Four yokes carry a long aluminium rail on which rice mats rest, and let it swing a little to set how much is cut off them. Datum: the swing pivot, with u up the slope and h square to it, toward the mats.

- Pivot: a fixed bush, 20 mm across and 6 mm long.
- A shaft at u = -23, h = 100 mm carries a round eccentric, 35 mm across with 6.5 mm of throw. It points at the pivot and turns 30 degrees each way.
- The rail's underside is at h = 118 mm, from u = -34 to -7 mm. Its lower flank rises from there to h = 136 mm at u = -34 mm.
- The mats rest at h = 150 mm and must move about 10 mm in all.
- A sliding tray passes above h = 117 mm wherever u is over 0.
- Up to 280 N down the slope on each yoke. Wet.
- 1,200 a year.

The eccentric moves 6.5 x sin 30 = 3.25 mm sideways, about 97 mm from the pivot. At the mats, 150 mm out, that becomes 5 mm each way, so a flat lever is all that is needed.

I cut it by laser from 5 mm 5052-H32, which welds to the rail and fits the 6 mm bush with 1 mm of end play. The eccentric also moves 0.9 mm toward its shaft, so it stands in a slot 35.3 mm wide that is 2 mm longer than a round hole. A round hole would jam. The 0.3 mm of play there lets the rail shift by nearly 0.5 mm, which I accept for a part that works in grit.

The top takes the rail in a corner, with welds under it and on its flank. Beside the slot at least 7 mm of metal remains, and above it 5.2 mm, which the welded rail backs. 280 N loads this only lightly. The upper front corner is cut back to pass under the tray.

CAD program (CadQuery, mm):

```python
"""Rail yoke. Welded behind and under the notched rail. An eccentric stands in its slot.

x runs along u and y along h, but the origin is not the pivot, which lies at x = -20, y = -150.
"""

import math
import cadquery as cq


def polar(r, angle, centre=(0, 0)):
    return (centre[0] + r * math.cos(math.radians(angle)), centre[1] + r * math.sin(math.radians(angle)))


def heading(a, b):
    return math.degrees(math.atan2(b[1] - a[1], b[0] - a[0]))


FLOAT_BUSH = (20, 8.5, 6)
TRAY_RAILS = (70, 750, 1050)
WEB_S = 40
GUIDE_W = 27
GUIDE_H = 32
BITE_SET = 3
BITE_SHAFT = (-43, -50)
YOKE_PIVOT = (-20, -150)
YOKE_T = 5
BITE_CAM_D = 35
BITE_THROW = 6.5
BITE_ANGLE = heading(BITE_SHAFT, YOKE_PIVOT)

front, (u, h) = WEB_S - TRAY_RAILS[0] + BITE_SET, YOKE_PIVOT
back = front - GUIDE_W

# corners (x, y, radius)
corners = [
    (front, -GUIDE_H, 0),
    (back, -GUIDE_H, 0),
    (back, -16, 0),
    (back - 9, -16, 3),
    (back - 16, -58, 25),
    (u - 22, -105, 40),
    (u - 18, h - 18, 16),
    (u + 18, h - 18, 16),
    (front + 13, -44, 12),
]

yoke = cq.Workplane("XY").polyline([(x, y) for x, y, r in corners]).close().extrude(YOKE_T)
for x, y, r in corners:
    if r:
        yoke = yoke.edges(cq.selectors.NearestToPointSelector((x, y, YOKE_T / 2))).fillet(r)

# the slot lets the eccentric's centre run from BITE_THROW - 1.5 to BITE_THROW + 0.5
slot_d = BITE_CAM_D + 0.3
result = (
    yoke
    .pushPoints([polar(BITE_THROW - 0.5, BITE_ANGLE, BITE_SHAFT)])
    .slot2D(slot_d + 2, slot_d, BITE_ANGLE)
    .cutBlind(YOKE_T)
    .pushPoints([YOKE_PIVOT])
    .circle((FLOAT_BUSH[0] + 0.3) / 2)
    .cutBlind(YOKE_T)
)
```
